The hand shaft of a valve actuator carries a double gear. The motor drives it through an idler, and in a power cut the hand key drives it through the shaft.
- Seat on the shaft: 7 mm with a flat 2.8 mm from the axis. It starts at a shoulder, which is zero, and ends at 13.8 mm. A fixed bush's face follows at 14.3 mm.
- Idler in: 43 teeth, shift −0.4, 38.8 mm away, from 0.3 to 5.3 mm.
- Worm's gear out: 32 teeth, shift −0.2, 19.2 mm away, from 7.5 to 13.5 mm.
- Both are module 0.8, 20 degrees.
- Torque: up to 5 N m, from either source.
- Grease lubricated; 6,000 needed yearly.

Five newton-metres have to pass between shaft and gear, and working the valve by hand shouldn't depend on adhesive alone. The bore therefore has a flat of its own. A sintering tool's core rod forms that flat at no extra cost, and the same stroke presses both sets of teeth, so sintered steel beats a hobbed and broached blank.

The centre distances give 54 teeth toward the idler and 16 toward the worm. Shifts of +0.4 and +0.2 answer those of the mating gears, and the second also thickens the roots of the 16 teeth, which carry 5 / 0.0064 = 780 N. Between bore and root 2 mm remains.

The wheel is 6 mm wide and the pinion 8 mm, so both cover their mates. The end stops 0.3 mm short of the bush. The bore has 0.12 mm of play for retaining compound, which takes up the rattle.

The part in FreeCAD (millimetres):

```python
"""Second cluster gear. The shaft's shoulder, zero in the brief, lies at z = -50; the fixed bush is toward +z."""

import math
import FreeCAD as App
import Part
from FreeCAD import Vector

BOND = 0.12  # play of a bonded seat
SPUR_M = 0.8
SECOND_TEETH = 54
SECOND_PINION = 16
SHIFT, LAST_SHIFT = 0.4, 0.2
PRESSURE_ANGLE = 20
BACKLASH = 0.06
OUTER_PLANE = (-50, -44)
LAST_PINION_END = -36


def polar(radius, angle):
    return Vector(radius * math.cos(math.radians(angle)), radius * math.sin(math.radians(angle)), 0)


HAND_SEAT_D = 7
HAND_FLAT = 2.8


def flatted(d, flat, zs):
    height = zs[1] - zs[0]
    bar = Part.makeCylinder(d / 2, height, Vector(0, 0, zs[0]))
    return bar.cut(Part.makeBox(d, d, height, Vector(flat, -d / 2, zs[0])))


def flank(module, teeth, shift, backlash):
    """(radius, half the tooth's angle) from root to tip of an involute tooth."""
    alpha, pitch = math.radians(PRESSURE_ANGLE), module * teeth / 2
    base, root, tip = pitch * math.cos(alpha), pitch - module * (1.25 - shift), pitch + module * (1 + shift)
    half = (module * (math.pi / 2 + 2 * shift * math.tan(alpha)) - backlash) / (2 * pitch) + math.tan(alpha) - alpha
    radii = [root] * (root < base) + [max(base, root) + (tip - max(base, root)) * k / 4 for k in range(5)]
    rolls = [math.acos(min(base / r, 1)) for r in radii]
    return [(r, math.degrees(half - math.tan(a) + a)) for r, a in zip(radii, rolls)]


def gear(module, teeth, shift=0, backlash=BACKLASH):
    """A spur gear's outline, with a tooth on +x."""
    side, step = flank(module, teeth, shift, backlash), 360 / teeth
    (root, foot), (tip, crest) = side[0], side[-1]
    centre, axis = Vector(0, 0, 0), Vector(0, 0, 1)
    tooth = []
    for way in (-1, 1):
        points = [polar(r, way * a) for r, a in side]
        if len(points) > 5:
            tooth.append(Part.LineSegment(points[0], points[1]).toShape())
        curve = Part.BSplineCurve()
        curve.interpolate(points[-5:])
        tooth.append(curve.toShape())
    tooth.append(Part.makeCircle(tip, centre, axis, -crest, crest))
    tooth.append(Part.makeCircle(root, centre, axis, foot, step - foot))
    edges = [edge.rotated(centre, axis, k * step) for k in range(teeth) for edge in tooth]
    return Part.Face(Part.Wire(Part.sortEdges(edges)[0]))


def toothed(module, teeth, shift, zs, backlash=BACKLASH):
    outline = gear(module, teeth, shift, backlash).translated(Vector(0, 0, zs[0]))
    return outline.extrude(Vector(0, 0, zs[1] - zs[0]))


SECOND_LEVELS = [(SPUR_M, SECOND_TEETH, SHIFT, OUTER_PLANE), (SPUR_M, SECOND_PINION, LAST_SHIFT, (OUTER_PLANE[1], LAST_PINION_END))]

front, rear = SECOND_LEVELS[0][3][0], SECOND_LEVELS[-1][3][1]
hole = flatted(HAND_SEAT_D + BOND, HAND_FLAT + BOND / 2, (front, rear))

wheel, pinion = [toothed(*level) for level in SECOND_LEVELS]
result = wheel.fuse(pinion).removeSplitter().cut(hole)
Part.show(result)
```
